Design the sliding arm of a button pusher. It moves vertically and takes 10 N upwards at its tip, 15 N at most, and now and then a hand's push. Take x right, y back and z up from the middle of the housing's underside, with the arm 3.3 mm below its top end; it goes 8.7 mm further down.

It leaves through a slot 8.4 mm wide, z = 17.0 to 32.8, in a wall from y = -17.25 to -16.05, and must keep the slot below it closed. Its head must pass through that slot once. Inside, it is guided by two grooves, y = -14.85 to -13.25, cut to x = ±6.1 in cheeks that stand at x = ±4.6. A pinion drives it: 16 teeth, module 0.5, 20°, 5.6 mm wide, axis along x at y = -5.4, z = 18. The housing's floor is at z = 1.5 and its roof at z = 33. A circuit board, z = 31.25 to 32.05, begins at y = -11.5; a gap in it, 7.4 mm wide and open to the front, lets the rack rise as far back as y = -8.2. Low down, up to z = 6.75, a cradle's wall stands behind the rack with its front at y = -8.55.

A separate tip slides in from the right at y = -25.6, with a 3.1 mm stem and a flat head 4.6 by 0.95 mm. Volume: 200,000 a year.

Acetal slides well on greased plastic and is strong enough for rack teeth, so beam, slider and rack can be one moulding with no joint between them. It parts in the middle plane and drafts both ways, except for the flanges and the rack. These stay straight to run true, and at 1.55 mm beyond the slider's sides and 2.7 mm from the parting plane they are short enough to leave the mould so.

The push stands 16.2 mm ahead of the rack's pitch line, so the guide must be long. Its flanges run 16.4 mm, so the tilt puts 15 N on each end at the 15 N limit, and the thrust of the rack's teeth adds to the lower end. The slider's lower end at z = 11.6 still clears the floor by 1.4 mm at the bottom, and stays below the slot's sill at the top.

The beam is 7 by 3.2 mm. At its root, with a section modulus of 10.7 mm³ after rounding, 15 N makes 15 × 9.9 / 10.7 = 14 MPa, and a 0.5 mm blend eases the corner. The head is 15.2 mm tall, so it passes the slot. A recess 5.5 mm deep takes out its thick core, which would otherwise sink. Below it, a T-groove with 0.8 mm lips opens to the right for the tip.

CAD program (CadQuery, mm):

```python
"""Arm."""

import math
import cadquery as cq

DRAFT = 0.5  # degrees
TAPER = math.tan(math.radians(DRAFT))
PLAY = 0.1  # between housing pieces
PLATE = 1.2  # inner walls
RIB = 1.0
CUBE = 34.5
HALF = CUBE / 2
FRONT_WALL = 1.2
FRONT = -HALF + FRONT_WALL
ARM_W, ARM_TOP, BEAM_T = 7.0, 29.2, 3.2
ARM_FRONT, HEAD_D, HEAD_BOTTOM = -29.1, 7.0, 14.0
ARM_TOP_R, ARM_FRONT_R, ARM_EDGE_R, ARM_CROOK_R, ARM_ROOT_R = 1.4, 0.8, 0.5, 1.8, 0.5
RECESS, RECESS_W, RECESS_H, RECESS_R, RECESS_BLEND = (-25.1, 21.5), 3.6, 8.2, 1.2, 0.3
RECESS_DEPTH = 5.5
TIP_Y = ARM_FRONT + HEAD_D / 2
KEY_W = 4.6
KEY_T = 0.95
KEY_LIP = 0.8
KEY_PLAY = 0.15
STEM_D = 3.1
CHEEK_X = 4.6  # inner faces of the cheeks
SLIDER_FACE, SLIDER_BOTTOM = FRONT + 0.3, 11.6
SLIDER_HALF = CHEEK_X - 0.15
DECK_BACK, WEB_T, RACK_FRONT = -12.0, 1.6, -11.3
FLANGE_Y, FLANGE_T, FLANGE_X, FLANGE_TOP = -14.75, 1.4, 6.0, 28.0
PRESSURE_ANGLE = 20
BACKLASH = 0.08  # off each tooth, in modules
ROOT_FILLET = 0.38  # in modules
RACK_M = 0.5
RACK_PINION_Z = 16
RACK_Z = 11
RACK_PINION_R = RACK_M * RACK_PINION_Z / 2
RACK_W, TOOTH_LEAD_IN = 5.6, 0.4
RACK_HALF = RACK_W / 2 - PLAY  # the rack is narrower than its pinion
OUTPUT = (-5.4, 18.0)
RACK_LINE = OUTPUT[0] - RACK_PINION_R


def half_rack():
    """The rack's right half, with a gap level with the pinion's axis, and its tie to the slider's top."""
    pitch, slope = math.pi * RACK_M, math.tan(math.radians(PRESSURE_ANGLE))
    half, root = pitch / 4 - BACKLASH * RACK_M / 2, RACK_LINE - 1.25 * RACK_M
    first = OUTPUT[1] - 3.5 * pitch
    points = [(root, SLIDER_BOTTOM)]
    for z in (first + k * pitch for k in range(RACK_Z)):
        for way, height in ((-1, -1.25), (-1, 1), (1, 1), (1, -1.25)):
            points.append((RACK_LINE + height * RACK_M, z + way * (half - height * RACK_M * slope)))
    points += [(root, ARM_TOP - PLAY), (FLANGE_Y, ARM_TOP - PLAY), (FLANGE_Y, FLANGE_TOP),
               (RACK_FRONT, FLANGE_TOP), (RACK_FRONT, SLIDER_BOTTOM)]
    tooth_roots = cq.selectors.BoxSelector(
        (PLAY, root - PLAY, SLIDER_BOTTOM + PLAY),
        (RACK_HALF - PLAY, root + PLAY, ARM_TOP - 2 * PLAY),
    )
    return (
        cq.Workplane("YZ")
        .polyline(points)
        .close()
        .extrude(RACK_HALF)
        .edges(tooth_roots)
        .fillet(ROOT_FILLET * RACK_M)
    )


head_back, beam_bottom, flange_back = ARM_FRONT + HEAD_D, ARM_TOP - BEAM_T, FLANGE_Y + FLANGE_T
lip_top, flare, tooth_tip = HEAD_BOTTOM + KEY_LIP, ARM_W / 2 * TAPER, RACK_LINE + RACK_M

# head and beam
arm = (
    cq.Workplane("YZ")
    .moveTo(FLANGE_Y, ARM_TOP)
    .lineTo(ARM_FRONT, ARM_TOP)
    .lineTo(ARM_FRONT, HEAD_BOTTOM)
    .lineTo(head_back, HEAD_BOTTOM)
    .lineTo(head_back, beam_bottom - ARM_CROOK_R)
    .tangentArcPoint((ARM_CROOK_R, ARM_CROOK_R))
    .lineTo(FLANGE_Y, beam_bottom)
    .close()
    .extrude(ARM_W / 2, taper=DRAFT)
)
arm = arm.faces(">X").edges(">Z").fillet(ARM_TOP_R)
arm = arm.faces(">X").edges("<Y").fillet(ARM_FRONT_R)
arm = (
    arm.faces(">X")
    .edges(cq.selectors.NearestToPointSelector((ARM_W / 2, head_back, RECESS[1])))
    .fillet(ARM_EDGE_R)
)

# the slider: a plate that closes the slot, and its deck
slider = (
    cq.Workplane("YZ")
    .polyline([
        (SLIDER_FACE, SLIDER_BOTTOM), (flange_back + PLAY, SLIDER_BOTTOM), (flange_back + PLAY, ARM_TOP - PLATE),
        (DECK_BACK, ARM_TOP - PLATE), (DECK_BACK, ARM_TOP + RIB), (SLIDER_FACE, ARM_TOP + RIB),
    ])
    .close()
    .extrude(SLIDER_HALF, taper=DRAFT)
)
beam_root = cq.selectors.BoxSelector(
    (PLAY, SLIDER_FACE - PLAY, beam_bottom - PLAY),
    (ARM_W / 2 + PLAY, SLIDER_FACE + PLAY, ARM_TOP + PLAY),
)
arm = arm.union(slider).edges(beam_root).fillet(ARM_ROOT_R)

# deck and beam are flush
above = cq.Workplane(
    cq.Plane(origin=(0, 0, ARM_TOP + PLAY / 2), xDir=(1, 0, -TAPER), normal=(TAPER, 0, 1))
).box(2 * CUBE, 2 * CUBE, HALF, centered=(True, True, False))
arm = arm.cut(above)

# flange and web
flange = (
    cq.Workplane("XY", origin=(0, 0, SLIDER_BOTTOM))
    .polyline([
        (0, FLANGE_Y), (FLANGE_X - 0.2, FLANGE_Y), (FLANGE_X, FLANGE_Y + 0.2),
        (FLANGE_X, flange_back - 0.2), (FLANGE_X - 0.2, flange_back),
        (WEB_T / 2, flange_back), (WEB_T / 2, RACK_FRONT), (0, RACK_FRONT),
    ])
    .close()
    .extrude(FLANGE_TOP - SLIDER_BOTTOM)
)
arm = arm.union(flange)

# rack
arm = arm.union(half_rack())

# the teeth's ends lead into mesh
lead_in = (
    cq.Workplane("XY")
    .polyline([(RACK_HALF, tooth_tip), (RACK_HALF - TOOTH_LEAD_IN, tooth_tip), (RACK_HALF, RACK_LINE)])
    .close()
    .extrude(ARM_TOP)
)
arm = arm.cut(lead_in)
arm = arm.mirror("YZ", union=True)

recess = (
    cq.Workplane("ZY", origin=(ARM_W / 2, *RECESS))
    .placeSketch(cq.Sketch().rect(RECESS_H, RECESS_W).vertices().fillet(RECESS_R))
    .extrude(RECESS_DEPTH, taper=DRAFT)
)
recess_rim = cq.selectors.BoxSelector(
    (ARM_W / 2 - PLAY, RECESS[0] - RECESS_W / 2 - PLAY, RECESS[1] - RECESS_H / 2 - PLAY),
    (ARM_W / 2 + PLAY, RECESS[0] + RECESS_W / 2 + PLAY, RECESS[1] + RECESS_H / 2 + PLAY),
)
arm = arm.cut(recess).edges(recess_rim).fillet(RECESS_BLEND)

for width, bottom, top in ((KEY_W, lip_top, lip_top + KEY_T + KEY_PLAY),  # T-groove for the tips
                           (STEM_D + KEY_PLAY, HEAD_BOTTOM - PLAY, lip_top + PLAY)):
    groove = (
        cq.Workplane("ZY", origin=(ARM_W / 2, TIP_Y, (bottom + top) / 2))
        .rect(top - bottom + 2 * flare, width + 2 * flare)
        .extrude(ARM_W / 2, taper=DRAFT)
    )
    groove_end = (
        cq.Workplane("XY", origin=(0, TIP_Y, bottom))
        .moveTo(0, width / 2)
        .threePointArc((-width / 2, 0), (0, -width / 2))
        .close()
        .extrude(top - bottom)
    )
    arm = arm.cut(groove).cut(groove_end)

result = arm
```
